A plain bearing is needed for the chromed rod of an electric cylinder, 360 a year.

- Rod: Ø24.9, ground and hard-chromed. It slides at up to 250 mm/s over 150 mm and twists by up to 30° either way.
- Seat: an aluminium cap with a Ø29 bore, 16 mm deep to its stop. The part must stay in by itself and not stand out, since a rubber bumper lies across the opening.
- Side force: about 100 N.
- Greased at assembly, with a wiper outside. The air is dry and clean.

Pressure is no difficulty: 100 N on 25 × 13 mm of bearing length is 0.3 MPa. What matters is that the bush doesn't hurt the chrome and keeps some grease, so I use phosphor bronze. It is turned from cored bar, which wastes little on a wall of 2 mm, with bore and outside cut in one chucking so that they are concentric.

The outside is 0.06 mm over the seat, for a press fit, with a chamfer at the leading end. Pressing closes the bore by no more than that. The bore is 25 mm, 0.1 mm over the rod, so some play always remains.

At 16 mm long it fills the seat and ends flush. A groove in the middle of the bore, 2 mm wide and 0.5 mm deep, holds grease. The bore has a 0.5 mm chamfer at both ends. The one at the seat's opening matters most: the rod enters there, and a sharp edge would scrape off its grease.

The model, in build123d:

```python
"""Rod bush."""

from build123d import *

LEAD_IN = 0.5       # chamfer on bores, pilots and shaft ends
PRESS = 0.06        # goes on a pressed part of metal
BUSH_OD = 29
BUSH_L = 16
BUSH_GROOVE_D = 26
BUSH_GROOVE_W = 2
ROD_D = 25
UP = (Align.CENTER, Align.CENTER, Align.MIN)
CUT = Mode.SUBTRACT


def disc(d, z0, z1, mode=Mode.ADD):
    """A cylinder from z0 to z1 at each current location."""
    with Locations((0, 0, min(z0, z1))):
        Cylinder(d / 2, abs(z1 - z0), align=UP, mode=mode)


def bore(d, mouth, floor, lead_in=LEAD_IN):
    """A flat-bottomed bore with a lead-in at its mouth."""
    disc(d, mouth, floor, CUT)
    if lead_in:
        with Locations(Location((0, 0, mouth), (180 if floor < mouth else 0, 0, 0))):
            Cone(d / 2 + lead_in, d / 2, lead_in, align=UP, mode=CUT)


def spigot(d, root, tip, lead_in=LEAD_IN):
    """A round spigot with a lead-in at its tip."""
    with Locations(Location((0, 0, root), (180 if tip < root else 0, 0, 0))):
        Cylinder(d / 2, abs(tip - root) - lead_in, align=UP)
        with Locations((0, 0, abs(tip - root) - lead_in)):
            Cone(d / 2, d / 2 - lead_in, lead_in, align=UP)


with BuildPart() as bush:
    spigot(BUSH_OD + PRESS, 0, BUSH_L)
    bore(ROD_D, BUSH_L, 0)
    bore(ROD_D, 0, BUSH_L)  # the rod enters at this end: a sharp edge would scrape off its grease
    disc(BUSH_GROOVE_D, (BUSH_L - BUSH_GROOVE_W) / 2, (BUSH_L + BUSH_GROOVE_W) / 2, CUT)  # holds grease

result = bush.part
```
